Seal for a battery hatch on top of a swimming robot's hull. The hatch is opened by hand and must keep out splash and brief flooding.

- Clear opening in the lid: 170 × 250 mm, corners 8 mm.
- The hatch plate overlaps the opening by 20 mm all round.
- Ten screws, from the opening's centre: x ±95 with y ±45 and ±135, and x 0 with y ±135.
- Round each screw stands a 10 mm metal bush, which fixes the gap between hatch and lid at 2.6 mm.
- Both plates are thin sheet, 1.2 mm, and not perfectly flat, so the seal must be soft.
- It stays on the hatch when that is lifted off.
- One per robot, 30 a year.

Thin sheet bows between screws 90 to 95 mm apart, so a hard rubber would leave gaps. Closed-cell neoprene foam follows the sheet at low force, and does not soak up water as open foam would.

The sheet is 4 mm thick. In the 2.6 mm gap it is squeezed by 35%, which leaves 1.4 mm to make up for unevenness.

It is cut in one piece, 210 × 290 mm outside, because joints at the corners would be the first places to leak. That uses the whole 20 mm overlap. The ten holes are 11 mm, half a millimetre clear of the bushes all round, so the foam is not pinched under them. Beside each hole 4.5 mm of foam remains on both sides, and the inner strip is the unbroken seal. The flat face also gives enough area to bond it to the hatch.

The model, in build123d:

```python
"""Hatch gasket."""

from build123d import *

GASKET_T = 4
BUSH_HOLE = 11
HATCH_L, HATCH_W, HATCH_LAP, HATCH_R = 170, 250, 20, 8  # the clear opening over the battery, and the sealing land round it
HATCH_SCREWS = [(i * (HATCH_L + HATCH_LAP) / 2, j * (HATCH_W + HATCH_LAP) / 6) for i in (-1, 0, 1) for j in (-3, -1, 1, 3) if i or abs(j) == 3]
t = GASKET_T
opening = True

with BuildPart() as sheet:
    with BuildSketch():
        RectangleRounded(HATCH_L + 2 * HATCH_LAP, HATCH_W + 2 * HATCH_LAP, HATCH_LAP / 2)
        if opening:
            RectangleRounded(HATCH_L, HATCH_W, HATCH_R, mode=Mode.SUBTRACT)
        with Locations(*HATCH_SCREWS):
            Circle(BUSH_HOLE / 2, mode=Mode.SUBTRACT)
    extrude(amount=t)

result = sheet.part
```
